On the ground, a satellite is held by a handling frame that grips eight points around one deck's rim. Design the fitting for these points; eight a year.

Datum: the fitting's centre on the side wall, x along the rim, z outward.

- Rim: two M4 threads at x = ±14, behind a 1.5 mm wall.
- The frame enters from outside with crossed ribs, just under 12 mm wide, along x and y. They reach in to z = 21 and must locate both ways.
- Each fitting carries up to 400 N along the wall.
- A folded solar panel passes beside the body's corner: stay within 32 mm of the centre along x.
- The fittings fly with the craft.

The ribs ask for a cross of two slots, open at the ends so that the frame can slide in from straight outside. All features face one way, so a block of 6061 is milled from one side, and its carrier is faced off afterwards.

The slots are 12 mm wide and 14 deep in a block 30 mm high. Their floor, at 16 mm, also seats the M4 screws: the 4 mm heads lie in the slot along x, and the ribs end 1 mm above them. No separate counterbores are needed.

Two M4 screws at about 3 kN each hold 2 × 3 × 0.15 = 0.9 kN by friction, twice the load. The foot measures 56 × 46 mm, and its 28 mm half-length stays clear of the folded panel.

The model, in OpenSCAD:

```openscad
// Corner fitting.

$fn = 96;

CLEAR_4 = 4.5;  // M4 clearance hole, ISO 273 medium
FITTING_W = 56;
FITTING_H = 46;
FITTING_T = 30;
FITTING_SCREW = 14;
FITTING_SLOT = 12;
FITTING_FLOOR = 16;
eps = 0.01;

module block(w, d, z0, z1)
    translate([-w / 2, -d / 2, z0])
        cube([w, d, z1 - z0]);

module rounded(w, h, r)
    offset(r = r)
        square([w - 2 * r, h - 2 * r], center = true);

FITTING_SCREWS = [[-FITTING_SCREW, 0], [FITTING_SCREW, 0]];

difference() {
    linear_extrude(FITTING_T)
        rounded(FITTING_W, FITTING_H, 6);

    block(FITTING_W + 2 * eps, FITTING_SLOT, FITTING_FLOOR, FITTING_T + eps);
    block(FITTING_SLOT, FITTING_H + 2 * eps, FITTING_FLOOR, FITTING_T + eps);

    for (at = FITTING_SCREWS)
        translate([at.x, at.y, -eps])
            cylinder(d = CLEAR_4, h = FITTING_T + 2 * eps);
}
```
